- Outer link in the second row of a watch bracelet, where the bracelet narrows; two to a row, left and right, in both halves: 200,000 a year.
- Datum: the row's middle plane (x) and its hinge axis (y = 0).
- The row's centre link has its flank at x = 4.6.
- Outer edges to meet: 9.6 mm at the row before, 9.2 mm at the row after.
- Hinge pin, 1.2 mm, at y = 0; this link must grip it. A knurled 1.24 mm pin at y = 5 fixes the link to its centre.
- The side link before ends at y = -1.6. The one after begins at y = 8.6 and turns about y = 10, up to 90 degrees either way.
- Pull on the row: 100 N, half on each side.
- Sweat and skin; it must not rattle.

The row needs a left and a right link. I make both faces alike, so one piece turned over serves either side and one set of tools makes all 200,000.

It is milled from flat 316 bar. The length runs from -1.4 to 8.4 mm, 0.2 mm short of each neighbour, with ends rounded at 1.4 mm so that the rows can swing. Between them both faces bow gently to a thickness of 3.4 mm. The inner face stands 0.1 mm off the centre link. The outer flank slopes, from 4.9 mm wide to 4.5, and meets both neighbours flush.

Both holes are 1.2 mm, so the pins hold by their own spring or knurl. At the hinge hole 4.9 × 1.6 = 8 mm² of steel carries 50 N, only 6 MPa; wear decides the size, not strength. The outer edges get a 0.4 mm bevel, and the link is brushed.

CAD program (CadQuery, mm):

```python
"""Second side link. Here x = 0 is its inner face, 4.7 mm from the row's middle plane."""

import cadquery as cq

THROUGH = 10
PITCH = 10
LINK_R = 1.4
LINK_T = 3.4
LINK_GAP = 0.2
SECOND_W = 4.9
SIDE_W = 4.5
LINK_BEVEL = 0.4
PIN_D = 1.2
LINK_SPAN = PITCH - 2 * LINK_R - LINK_GAP
SIDE_HOLES = ((0, 0), (PITCH / 2, 0))


def link_section():
    """Two bowed faces between round ends, the first of them about the origin."""
    belly = LINK_T / 2 - LINK_R
    bow_r = LINK_R + (LINK_SPAN**2 / 4 + belly**2) / (2 * belly)
    return (
        cq.Sketch()
        .push([(LINK_SPAN / 2, LINK_T / 2 - bow_r)])
        .circle(bow_r)
        .reset()
        .push([(LINK_SPAN / 2, bow_r - LINK_T / 2)])
        .circle(bow_r, mode="i")
        .reset()
        .clean()
        .vertices()
        .fillet(LINK_R)
        .reset()
    )


def outer_flank(near_w, far_w):
    return cq.Face.makePlane(
        basePnt=cq.Vector((near_w + far_w) / 2, LINK_SPAN / 2, 0),
        dir=cq.Vector(PITCH - LINK_GAP, near_w - far_w, 0),
    )


near_w = SECOND_W
far_w = SIDE_W

pin_holes = (
    cq.Workplane("YZ")
    .pushPoints(SIDE_HOLES)
    .circle(PIN_D / 2)
    .extrude(THROUGH, both=True)
)

result = (
    cq.Workplane("YZ")
    .placeSketch(link_section())
    .extrude(THROUGH)
    .split(outer_flank(near_w, far_w))
    .solids("<X")
    .faces(">X")
    .edges()
    .chamfer(LINK_BEVEL)
    .cut(pin_holes)
)
```
